Beside a delivery robot's sliding doors there is a gap through which fingers could reach the drives. This part closes it on one side and steadies the upper door. It shows, and should look like a dark line. Datum: the ground under the robot's middle; x forward, y outward, z up, in mm.

- Four M5-tapped spacers end at y 181, at x -108 and z 300, 405, 856 and 920.
- The lower door's edge is at x -162. Its arm passes behind, out to y 179.2, between z 419 and 779.
- The upper door's glides, 12 across, run in front at x -145, with their faces at y 185.5, between z 449 and 791.
- A person pushing the cabinet's side can press it with 100 N at x -108, z 389 or 839.
- Wiped with household cleaners.
- 6,000 a year.

Between the spacers' ends and the glides there are 4.5 mm. A flat 4 mm aluminium strip uses them and leaves the glides 0.5 mm, so they touch only when the door leans. Laser cutting gives the outline and the holes in one step. Black anodising gives the dark line and does not chip under the glides as paint would.

The strip is 62 mm wide, from x -160 to -98. It starts 2 mm from the lower door's edge, which closes the gap to fingers, and covers the glides' path. It is 640 mm high, ending 10 mm past the outer screws.

The lower door's arm leaves 451 mm without support between the middle spacers. The 100 N push lands only 17 mm from one of them, so the bending moment is 100 x 433.5 x 17.5 / 451 = 1,680 N mm. Over 62 x 4² / 6 = 165 mm³ that is 10 MPa.

CAD program (OpenSCAD, mm):

```openscad
// Door track, drawn flat. x is the robot's x, y is the robot's z (height above the ground), and z is the strip's thickness.

$fn = 96;
eps = 0.01;

panel_rear = -168;
door_edge_lower = panel_rear + 6;
door_track_x = door_edge_lower + 2;  // the dark track beside the lower door
door_track_t = 4;
spacer_z = [300, 405, 856, 920];
upright_x = -108;
profile = 20;
clear_5 = 5.5;  // clearance hole
corner_r = 3;

front = upright_x + profile / 2;
foot = spacer_z[0] - 10;
head = spacer_z[len(spacer_z) - 1] + 10;

module rounded_rectangle(size, r) {
    offset(r = r)
        translate([r, r])
            square([size[0] - 2 * r, size[1] - 2 * r]);
}

difference() {
    linear_extrude(height = door_track_t)
        translate([door_track_x, foot])
            rounded_rectangle([front - door_track_x, head - foot], corner_r);

    for (z = spacer_z)
        translate([upright_x, z, -eps])
            cylinder(d = clear_5, h = door_track_t + 2 * eps);
}
```
